This gear turns the hollow forearm of a palletizing robot by ±300°, with 1,160 Nm steadily and 2,200 Nm at peak, in an oil bath. All lengths count from the shaft's rear end face, which is flat from Ø95 to Ø138: the Ø140 journal runs 10 mm forward to a taper roller bearing, whose inner ring the gear must hold through a shim, picked from 0.3 to 0.7 mm to set the bearing and drawn as 0.5 mm, and a Ø90 sleeve passes out to the rear. The driving pinion has 14 teeth of module 3, shifted by +0.3, 156 mm from the axis, and covers 6 mm in front of the face to 26 mm behind it, where another wheel starts to sweep past; hardened teeth can't be ground here.

A centre distance of 156 mm and a 14-tooth pinion leave 90 teeth, with a shift of −0.3 to match. The teeth are 30 mm wide and carry 2,200 / 0.135 = 16.3 kN at peak, so the gear is of 16MnCr5, hobbed and case-hardened. Each tooth is cut 0.08 mm thin, since the flanks stay as the quench leaves them.

A short hub with a ground Ø140 bore goes warm over the journal, so the gear runs true with the bearing. It is 9.5 mm long and presses on the ring through the shim. Twelve M10 screws on Ø117 clamp a 13 mm web to the shaft: 12 × 45 kN × 0.1 × 58.5 mm = 3,160 Nm by friction. Their 10 mm heads lie in an 11 mm deep recess, because the next wheel passes 2 mm behind the gear. A Ø95 hole clears the sleeve.

The model, in CadQuery:

```python
"""Gear 4. Its hub goes warm over the rear bearing's journal, and so runs true with it."""

import math
import cadquery as cq


class Screws:
    """A screwed joint."""

    def __init__(self, m, grip, points):
        self.m = m
        self.grip = grip
        self.points = points


class Gear:
    def __init__(self, module, teeth, shift=0, thin=0.08):
        self.module = module
        self.teeth = teeth
        self.shift = shift
        self.thin = thin  # off each tooth, for backlash

    @property
    def r(self):
        return self.module * self.teeth / 2


def polar(r, angle, start=(0, 0)):
    return start[0] + r * math.cos(math.radians(angle)), start[1] + r * math.sin(math.radians(angle))


def bolt_circle(d, count, first=0):
    return tuple(polar(d / 2, first + 360 * k / count) for k in range(count))


SHIM = 0.5
CLEAR = {3: 3.2, 4: 4.5, 5: 5.5, 6: 6.6, 8: 9, 10: 11, 12: 13.5, 16: 17.5, 24: 26}
GEAR_4 = Gear(3, 90, -0.3)
INNER_ROW = (26, 56)
REAR_BEARING = (140, 190, 32)
REAR_BEARING_X = -176
SHAFT_BACK = -186
SHAFT_BORE = 92
GEAR_4_PILOT = 6
GEAR_4_SCREWS = Screws(10, 13, bolt_circle(117, 12, 15))


def tooth_face(gear, z0):
    """The outline that a 20 degree hob leaves, with a tooth on +x."""
    m, z, r, angle = gear.module, gear.teeth, gear.r, math.radians(20)
    base, deep = r * math.cos(angle), m * (1.25 - gear.shift)
    half = m * (math.pi / 4 + gear.shift * math.tan(angle)) - gear.thin / 2
    corner = half + deep * math.tan(angle)

    def flank(radius):
        pressure, run = math.acos(min(base / radius, 1)), math.sqrt(max(radius ** 2 - (r - deep) ** 2, 0))
        involute = half / r + math.tan(angle) - angle - math.tan(pressure) + pressure
        fillet_curve = corner / r - abs(math.atan2(run, r - deep) - run / r)
        form = math.hypot(r - deep, deep / math.tan(angle))
        return math.degrees(involute if radius >= form else fillet_curve)

    radii = [r - deep + 2.25 * m * f for f in (0, 0.03, 0.12, 0.3, 0.52, 0.76, 1)]
    outline = cq.Workplane("XY", origin=(0, 0, z0)).moveTo(*polar(radii[0], -flank(radii[0])))
    for k in range(z):
        middle, step = 360 * k / z, 360 / z
        up, down = ([polar(q, middle + side * flank(q)) for q in radii[::-side]] for side in (-1, 1))
        outline = (
            outline.spline(up[1:], includeCurrent=True)
            .threePointArc(polar(radii[-1], middle), down[0])
            .spline(down[1:], includeCurrent=True)
            .threePointArc(polar(radii[0], middle + step / 2), polar(radii[0], middle + step - flank(radii[0])))
        )
    return outline.close()


GEAR_4_TEETH = (-GEAR_4_PILOT, INNER_ROW[1] - INNER_ROW[0] - GEAR_4_PILOT)


def teeth(gear, z0, z1):
    return tooth_face(gear, z0).extrude(z1 - z0)


hub = SHAFT_BACK - REAR_BEARING_X + SHIM
top = GEAR_4_TEETH[1]
lead = 1
seat_r, bore_r, recess_r = REAR_BEARING[0] / 2, (SHAFT_BORE + 3) / 2, 138 / 2

bores = (
    cq.Workplane("XZ")
    .polyline([
        (0, hub), (seat_r + lead, hub), (seat_r, hub + lead), (seat_r, 0),
        (bore_r, 0), (bore_r, GEAR_4_SCREWS.grip),
        (recess_r, GEAR_4_SCREWS.grip), (recess_r, top - lead), (recess_r + lead, top), (0, top),
    ])
    .close()
    .revolve(360, (0, 0, 0), (0, 1, 0))
)
clear_holes = (
    cq.Workplane("XY", origin=(0, 0, -1))
    .pushPoints(GEAR_4_SCREWS.points)
    .circle(CLEAR[GEAR_4_SCREWS.m] / 2)
    .extrude(GEAR_4_SCREWS.grip + 2)
)

gear = (
    teeth(GEAR_4, *GEAR_4_TEETH)
    .union(cq.Workplane("XY", origin=(0, 0, hub)).circle((REAR_BEARING[0] + 12) / 2).extrude(-hub))
    .cut(bores)
    .cut(clear_holes)
)

result = gear
```
